Where a motor's power lead leaves its plastic connection box, the hole has to be sealed against coolant splash and dust, IP65.

1. Lead: round jacket, 7.3 mm across, through the middle of the hole.
2. Box wall: 2.45 mm thick. The hole is 8.7 mm across at the inner face and widens to 8.8 mm at the outer.
3. Inside the box a cable clamp stands 1.25 mm from the wall. It takes all pull and twist on the lead.
4. The seal goes in by hand from outside, before the lead, and must not come out when the lead is pushed or drawn through.
5. Oil mist, and warmth from the motor.
6. 20,000 a year.

The clamp carries the lead, so this part only has to seal and stay put. Nitrile rubber resists the oil, and the ring is pressed in a shut mould that parts at the back of its flange.

The gap between jacket and hole is 0.70 to 0.75 mm. The sleeve's wall is 0.95 mm, from a 7.1 mm bore and a 9 mm outside, so it is squeezed by a fifth to a quarter once the lead is in. Before that it is soft enough to push home.

A flange 9.8 mm across folds through the hole and springs out behind the wall, where it overlaps the edge by about 0.55 mm all round. It is 1.2 mm thick and fits the 1.25 mm in front of the clamp, so it cannot move either way. The sleeve is 2.7 mm long and seals through the whole wall.

The part in CadQuery (millimetres):

```python
"""Grommet. Pushed in from outside, until its flange springs out between the wall and the cable clamp; z = 0 on the wall's inner face, +z outward."""

import cadquery as cq

BOX_WALL = 2.4
GROMMET_D = 9
GROMMET_FLANGE = 9.8
GROMMET_T = 1.2
SEAL_BITE = 0.2
POWER_D = 7.3

bore, length = POWER_D - SEAL_BITE, BOX_WALL + 0.3
grommet = (
    cq.Workplane("XY")
    .workplane(offset=-GROMMET_T)
    .circle(GROMMET_FLANGE / 2)
    .circle(bore / 2)
    .extrude(GROMMET_T)
    .union(cq.Workplane("XY").circle(GROMMET_D / 2).circle(bore / 2).extrude(length))
)

result = grommet
```
